A vacuum-formed ABS cover, 2.5 mm thick and about 0.4 kg, has to come off a pump chassis for service and go back many times, with no screw heads on its front. Four fixing points inside it take M3 countersunk screws, 12 long, through 6.35 mm aluminium plates. Two screws come up through the floor, on axes 12 mm behind the cover's inner front face; two come forward through upright ears whose front lies 12 mm behind that same face. One part should serve all four places, so 120 are needed a year.

The sheet is too thin for a thread, so each point needs a block fixed inside the cover. ABS cements to ABS, and the joint needs no screw through the front.

Both places give the same 12 mm. At the ears it is the block's thickness, and at the floor it is half the width. A block 24 x 24 x 12 therefore fits both: flat against the front at the ears, and on its edge face at the floor. At the ears it is cemented over 24 x 24 mm, at the floor over 24 x 12.

The screws will be undone often, so they go into a metal insert, M3 and 6 long, set with heat from the face that meets the plate. Its hole is 4 across and 8 deep. The screw reaches 5.65 mm past the plate, nearly the insert's full length, and doesn't touch the bottom.

The blocks are milled from ABS plate, which needs no mould.

The part in FreeCAD (millimetres):

```python
"""Cover block. Cemented into the cover. Origin on the face that bears on the frame, where its insert lies flush."""

import FreeCAD as App
import Part
from FreeCAD import Vector

INSERT = (3, 4, 6)
BAND_Y = 12
COVER_BLOCK_W, COVER_BLOCK_T = 2 * BAND_Y, BAND_Y

block = Part.makeBox(COVER_BLOCK_W, COVER_BLOCK_W, COVER_BLOCK_T,
                     Vector(-COVER_BLOCK_W / 2, -COVER_BLOCK_W / 2, -COVER_BLOCK_T))
depth = INSERT[2] + 2
hole = Part.makeCylinder(INSERT[1] / 2, depth, Vector(0, 0, -depth))

result = block.cut(hole)
Part.show(result)
```
